The camera pod of a toy drone has two round openings, but only the upper one holds a camera. The lower one needs something that looks like a lens and keeps dust out; it has no optical job.

Datum: the outer face of the pod's wall, on the opening's axis. The opening is 4.8 in diameter through a wall 1.1 thick. Outside, a decorative ring of 4.8 bore and 1.0 height surrounds it. Behind the wall there is about 4.9 of free depth. The piece is put in from inside before the pod is closed, and a child's finger must not be able to pull or poke it out easily. 100,000 a year.

To pass for a lens it needs a shiny curved face, and PC moulds with one straight from a polished cavity. It is tinted dark, so the inside of the pod does not show.

The 4.6 mm body runs through wall and ring with 0.1 mm of play on each side. Its face is a dome that rises 0.5 mm and peaks level with the ring's rim, so it never stands proud of the ring.

Behind the wall is a flange 6.2 mm across and 1.0 mm thick. It stops the piece from being pulled out, and its 0.7 mm ledge takes the glue that resists a poke. It uses little of the free depth. The mould parts and is gated at the flange, where no mark shows.

The part in FreeCAD (millimetres):

```python
"""Dummy lens."""

import FreeCAD as App
import Part
from FreeCAD import Vector

WALL = 1.0
WINDOW_T = 1.1
DUMMY_D = 4.6
RING_H = 1.0


def domed(diameter, z0, z1, rise):
    """A round lens body from z0 to z1, with a domed face."""
    radius = (diameter ** 2 / 4 + rise ** 2) / (2 * rise)
    body = Part.makeCylinder(diameter / 2, z1 - z0, Vector(0, 0, z0))
    return body.common(Part.makeSphere(radius, Vector(0, 0, z1 - radius)))


lens = domed(DUMMY_D, -WINDOW_T, RING_H, 0.5)
flange = Part.makeCylinder(DUMMY_D / 2 + 0.8, WALL, Vector(0, 0, -WINDOW_T - WALL))

result = lens.fuse(flange).removeSplitter()
Part.show(result)
```
